- Safety support under the rim of a steel turntable that carries 15 t on a central thrust bearing.
- With the load central, the pad must not touch. If the load sits far off centre, the disc tips and lands on it.
- Measured from the floor of its pocket: the pocket is 25 mm across and 4 deep, in a steel deck. The disc's flat underside runs 10 mm above that floor. The disc is 320 mm across and 17 thick, and its bearing is a ring 140 mm across inside and 180 outside.
- Worst case: a quarter of the load, 37 kN, on one pad, while the disc turns at up to about 30° a second, 137 mm from its centre.
- Grease and some grit are about.
- It has to stay in its pocket when the disc is lifted off.
- Four pads a skate, 800 a year. Each stands 125 mm to one side of the disc's centre, and 56 mm ahead of it or behind.

Steel sliding on steel under 37 kN would gall, so the pad is phosphor bronze. It is a plain disc, turned from bar and faced to height in a second chucking.

Height is the size that matters. 15 t spread evenly over the disc bends it down by about 0.2 mm at the pads, which would use up a gap of 0.2 mm. At 9.6 mm, +0/−0.1, the pad stops 0.4 mm short of the unloaded disc: about 0.2 mm is left under that load, and the pad still catches the disc after a very small tilt. The diameter is 25.04, a light press fit in the 25 mm pocket, so nothing else has to hold the pad.

The four pads catch a disc that tips sideways or aslant, but not one that tips straight ahead or back. That one turns about the bearing's edge, 90 mm from the centre, and the pads lie only 56 mm out that way. So the deck's designer is asked for two more pockets, 137 mm straight ahead of the centre and behind it. They take the same pad, which makes six a skate and 1200 a year. Until the deck has them, only the king pin holds a disc that tips that way, and it isn't made for that.

The deck won't bear those two as it is. The four stand over upright plates, but these would stand over the motors, midway in a 146 mm span. There 37 kN puts 700 to 1000 MPa into the 8 mm of steel left under a pocket, and that steel yields at 355. So its designer is also asked to make it 20 mm thick instead of 12, with the disc 8 mm higher: 16 mm is then left, and the stress falls to a quarter, 250 MPa at most.

Lower pads also let the disc tip further, and its king pin must not catch it first. Midway between two of the six pads the slope can reach 0.5 / 37 = 0.0135. That lifts the far rim of the pin's washer by 0.0135 × 108 = 1.5 mm, and takes 0.0135 × 22 = 0.3 mm of play in the thicker deck's bush. The washer now has 0.5 mm to rise and the pin 0.05 mm of play; they need 1.6 and 0.3 mm. That is asked of the designer of pin and bush, with the bush 8 mm longer for the thicker deck and the pin 8 + 1.1 = 9.1 mm longer. With the present pin and bush, the pin catches the disc before any pad does: even straight toward a pad, the disc must slope by 0.4 / 59 = 0.0068 to land, and that lifts the washer's far rim by 0.7 mm. So the 9.6 mm pads go in only together with the new pin and bush.

Both ends have 0.5 mm chamfers. The lower one leads the pad into its pocket, and the upper one keeps a sharp edge off the disc. The remaining 24 mm face bears 37 kN / 454 mm² = 81 MPa on average. A tipped disc slopes, though, and lands on the pad's outer edge, 59 mm beyond the bearing's: with the 0.4 mm gap it falls by about 0.4 × 24 / 59 = 0.16 mm across the face, while 81 MPa squeezes the pad by less than 0.01 mm. So that edge bears several times the average, and the bronze yields there until it has bedded in. That is for rare, slow contact; wear under longer off-centre running is still to be tested.

The model, in CadQuery, is of one pad. All six are alike, and the thicker deck doesn't change them, since the disc rises with it:

```python
"""Rim pad."""

import cadquery as cq

DECK_TOP = 160
LEAD_IN = 0.5
THRUST_WASHER = 1
NEEDLE = 5
THRUST_SEAT = 1
THRUST_Z = DECK_TOP - THRUST_SEAT
DISC_UNDER = THRUST_Z + 2 * THRUST_WASHER + NEEDLE
RIM_PAD_D = 25
RIM_PAD_SUNK = 4
RIM_PAD_GAP = 0.4  # a central load of 15 t bends the disc down by about half of this
RIM_PAD_H = DISC_UNDER - RIM_PAD_GAP - DECK_TOP + RIM_PAD_SUNK
PRESS = 0.04

result = (
    cq.Workplane("XY")
    .circle((RIM_PAD_D + PRESS) / 2)
    .extrude(RIM_PAD_H)
    .edges("%CIRCLE")
    .chamfer(LEAD_IN)
)
```
